A bevel pinion's 20 mm shaft runs in two taper roller bearings, 20 x 42 x 15, back to back. Their inner rings' facing ends are 30 mm apart and about 27 mm across. We need the piece that keeps them apart; 200 a year.

An M16 x 1.5 nut on the shaft clamps the whole inner stack. The bearings' preload is set at assembly with a shim beside your part, 0.5 mm thick nominally, so leave room for it. Another spacer surrounds yours with a bore of 36 mm and stands still, while yours turns with the shaft at up to 980 rpm. The space between the two is packed with grease.

Everything the nut presses goes through this ring, so it has to be stiff, with flat and parallel ends. It is turned from C45 and left bare, since it lives in grease.

The length is 29.5 mm: the 30 mm between the inner rings less the 0.5 mm shim. A thicker or thinner shim then moves the preload either way without touching the spacer.

The bore is 20.1 mm, so it slides onto the shaft and leaves the centring to the bearings. The outside is 26 mm, just under the rings' 27 mm ends, so it bears out to its rim. That gives a section of 214 mm², more than the 167 mm² of the M16 x 1.5 thread that loads it. Toward the standing spacer 5 mm remains all round for grease.

The part in FreeCAD (millimetres):

```python
"""Cone spacer."""

import FreeCAD as App
import Part
from FreeCAD import Vector

CASE_FLOOR = 252
PINION_BEARING = (20, 42, 15)
PINION_Z = 192
CUP_SHIM_T = 0.5


def sleeve(bore, outside, length):
    return Part.makeCylinder(outside / 2, length).cut(Part.makeCylinder(bore / 2, length))


PINION_SPAN = CASE_FLOOR - PINION_Z - 2 * PINION_BEARING[2]  # the two bearings stand back to back


def make_cone_spacer():
    return sleeve(PINION_BEARING[0] + 0.1, 26, PINION_SPAN - CUP_SHIM_T)


result = make_cone_spacer()
Part.show(result)
```
